- Left wall of the air box over a clean chamber; its foot is also the head of the side window.
- Datum: the wall's inner face, the window head, and the rear wall's front face.
- Side panel: 83.5 mm outboard. Roof underside: 413.5 mm up.
- The front edge follows a post that leans back 5 degrees: 480 mm forward of the datum at the foot, 444 mm at the top.
- The rear wall has a return flange running backwards, to be lapped and welded.
- Two shelves are welded to the inner face, 88 and 167 mm up.
- Two M6 sheave axles, 379 mm up, 11 and 438 mm forward. Each sheave pulls with 81 N, 33 mm inboard.
- Window bead screws, 4.2 mm: 58.5 mm outboard; 39, 239 and 439 mm forward.
- Roof screws, 4.2 mm: 14 mm outboard; 60, 220 and 380 mm forward.
- Pressure inside: up to 480 Pa.

Everything that needs a flat seat lies outboard, and the shelves need a plain inner face. So the wall is a channel that opens outwards, folded from one 1.5 mm sheet.

The lower flange is 83.5 mm wide and reaches the side panel, which makes the window head without another piece. The upper flange is 24 mm, enough for roof screws 14 mm in. The wall runs 9 mm past the rear wall's front face, so it clears that wall's bend and laps the flange by 6 mm for the weld. The front edge is cut to the 5 degree lean.

The axle holes are 6.5 mm. Each axle brings 81 x 33 = 2.7 N m into thin sheet, so the wall stays flat outboard, where a backing pad can be welded over each hole. The front hole is only 9 mm from the sloping edge and depends on its pad most. Screw holes are 3.3 mm pilots. Laser cutting places all of them before folding, and the welded wall is powder coated.

CAD program (CadQuery, mm):

```python
"""Left box side.

x = 0 is the wall's inner face, with outboard towards -x; z = 0 is the window head.
y runs backwards, and the rear wall's front face lies at y = 590.
"""

from math import cos, radians, tan
import cadquery as cq

WIDTH = 1460
HEIGHT = 1850
SHEET, BEND = 1.5, 1.5  # casing sheet, inside radius
CORNER = SHEET + BEND
PILOT = 3.3
BASE = 675
SLOPE, POST_Y = 5, -15  # lean of the front, and where it starts
POST_W = 85
POST_D = 58
INNER = WIDTH / 2 - POST_W
LINING = POST_W - SHEET  # from the inner face to the side panel
CEILING = 1435
REAR_Y = 590
REVEAL_Y = REAR_Y + CORNER
TOP = HEIGHT - SHEET  # under the roof
LIP = 24
WINDOW_GASKET = 2
GLASS = 5
PANE_X = INNER + LINING - WINDOW_GASKET - GLASS
BEAD_SCREWS, TAPE = [(200 * k, 17) for k in (-1, 0, 1)], (470, 15, 1)
ROPE_D = 37
SHEAVE_R = 30
SHEAVE_Z = 1814
EYE_T = 2
WEIGHT = (1278, 12, 90)
WEIGHT_Y = 602


def front_y(z, d=0):
    """y at height z, d behind the face of the posts."""
    return POST_Y + (z - BASE) * tan(radians(SLOPE)) + d / cos(radians(SLOPE))


WEIGHT_ROPE_Y = WEIGHT_Y + WEIGHT[1] / 2 + EYE_T / 2
SHEAVE_Y = (front_y(SHEAVE_Z, ROPE_D + SHEAVE_R), WEIGHT_ROPE_Y - SHEAVE_R)
ROOF_SCREW_Y = (210, 370, 530)
ROOF_SCREW_IN = 14


def holes(places, d, plane="XY", origin=(0, 0, 0), depth=2 * CORNER):
    """Cutter for round holes through the sheet that lies at the plane."""
    return (
        cq.Workplane(plane, origin=origin)
        .pushPoints(places)
        .circle(d / 2)
        .extrude(depth / 2, both=True)
    )


BEAD_X, HEAD_Y = PANE_X - TAPE[2], (front_y(CEILING, POST_D) + REVEAL_Y) / 2


def box_side():
    """Side of the air box."""
    tall = TOP - CEILING
    wall = (
        cq.Workplane("XZ")
        .moveTo(-LIP, tall)
        .lineTo(-CORNER, tall)
        .tangentArcPoint((CORNER, -CORNER))
        .lineTo(0, CORNER)
        .tangentArcPoint((-CORNER, -CORNER))
        .lineTo(-LINING, 0)
        .lineTo(-LINING, SHEET)
        .lineTo(-CORNER, SHEET)
        .tangentArcPoint((BEND, BEND))
        .lineTo(-SHEET, tall - CORNER)
        .tangentArcPoint((-BEND, BEND))
        .lineTo(-LIP, tall - SHEET)
        .close()
        .extrude(-REVEAL_Y - 6)  # laps the rear wall's flange
    )

    # sloping front
    front = (
        cq.Workplane("YZ")
        .polyline([
            (-1, -1),
            (front_y(CEILING - 1, POST_D), -1),
            (front_y(TOP + 1, POST_D), tall + 1),
            (-1, tall + 1),
        ])
        .close()
        .extrude(POST_W, both=True)
    )
    return (
        wall.cut(front)
        .cut(holes([(y, SHEAVE_Z) for y in SHEAVE_Y], 6.5, "YZ", (0, 0, -CEILING)))
        .cut(holes([(INNER - BEAD_X + v, HEAD_Y + u) for u, v in BEAD_SCREWS], PILOT))
        .cut(holes([(-ROOF_SCREW_IN, y) for y in ROOF_SCREW_Y], PILOT, "XY", (0, 0, tall)))
    )


result = box_side()
```
